The robot's arm needs balancing at the back of its slewing deck: at least 6.3 kN m about the slew axis.

Datum: a point on the deck's top, 895 behind that axis, on the centre line. Four 22 mm holes come up through the 40 mm deck there, 50 ahead and behind, 440 to each side. The room runs from 107 behind the datum to 165 ahead, and 557 to each side. The roof is 887 up, and an oil cooler 290 tall must stand on top of the weight.

The cooler needs four M10 threads, 50 ahead and behind, 300 to each side. The power inlet's bracket needs two M10, 60 behind, at 385 and 495 to the right. On the rear face, an arm for the supply cable needs four M16, 45 to each side, at heights of 45 and 205.

It gets shaken and wet. One per machine, 40 a year, lifted in by crane.

Concrete fails first: even filling the whole space, about 0.18 m³, it weighs 430 kg and gives under 4 kN m. Steel does it with room left over.

One slab of S235, flame cut to 200 × 1,096 × 470, weighs 0.103 m³ × 7,850 = 809 kg. At 0.895 m that is 7.1 kN m. There is no mould to pay for, and strength hardly matters, so the cheapest grade will do.

At 1,096 wide it clears the sides by 9 mm. At 470 tall it leaves 127 mm above the cooler.

Being solid, it also serves as the mounting for its neighbours. The threads for cooler, inlet and cable arm go straight into it. Four M20 threads, 40 deep, in the underside take the deck's bolts. Two more in the top, 342 to each side, take lifting eyes, so the crane picks it up level.

CAD program (CadQuery, mm):

```python
"""Counterweight."""

import cadquery as cq

X = cq.Vector(1, 0, 0)
Z = cq.Vector(0, 0, 1)


def grid(xs, ys):
    return [(x, y) for x in xs for y in ys]


def both(value, centre=0):
    return centre - value, centre + value


PITCH = {3: 0.5, 4: 0.7, 5: 0.8, 6: 1, 8: 1.25, 10: 1.5, 12: 1.75, 16: 2, 20: 2.5, 24: 3}
PEDESTAL_TOP = 375
FLANGE_T = 25
SEAT_STOCK, RING_HEIGHT, DECK_RING_T = 0.5, 70, 6  # these only serve to find the height of the deck's top
RING_Z = PEDESTAL_TOP + FLANGE_T - SEAT_STOCK
DECK_Z, DECK_T = round(RING_Z + RING_HEIGHT + DECK_RING_T - SEAT_STOCK), 40
DECK_TOP = DECK_Z + DECK_T
INLET = (-440, 1110)
INLET_X = -895
ARM_FOOT_Z = (535, 745)
ARM_BOLTS = grid(both(45), (ARM_FOOT_Z[0] + 25, ARM_FOOT_Z[1] - 25))
WEIGHT_X, WEIGHT_HALF, WEIGHT_HEIGHT = (-995, -795), 548, 470
WEIGHT_MID = sum(WEIGHT_X) / 2
WEIGHT_BOLTS, COOLER_BOLTS, WEIGHT_EYES = grid(both(50), both(440)), grid(both(50), both(300)), grid([0], both(342))
INLET_FEET = grid([INLET_X - 60 - WEIGHT_MID], both(55, INLET[0]))


def tapped(d, depth, point, into):
    """A blind thread: its core hole goes three pitches deeper, and ends in the drill's point."""
    core, floor_ = (d - PITCH[d]) / 2, depth + 3 * PITCH[d]
    hole = (
        cq.Workplane("XZ")
        .polyline([(0, 0), (d / 2, 0), (d / 2, depth), (core, depth), (core, floor_), (0, floor_ + 0.6 * core)])
        .close()
        .revolve(360, (0, 0, 0), (0, 1, 0))
    )
    return hole.val().moved(cq.Plane(origin=point, normal=into).location)


result = cq.Workplane("XY").box(
    WEIGHT_X[1] - WEIGHT_X[0], 2 * WEIGHT_HALF, WEIGHT_HEIGHT, centered=(True, True, False)
)
for x, y in WEIGHT_BOLTS:
    result = result.cut(tapped(20, 40, (x, y, 0), Z))
for x, y in COOLER_BOLTS + INLET_FEET:
    result = result.cut(tapped(10, 22, (x, y, WEIGHT_HEIGHT), -Z))
for x, y in WEIGHT_EYES:
    result = result.cut(tapped(20, 40, (x, y, WEIGHT_HEIGHT), -Z))
for y, z in ARM_BOLTS:
    result = result.cut(tapped(16, 30, (WEIGHT_X[0] - WEIGHT_MID, y, z - DECK_TOP), X))
```
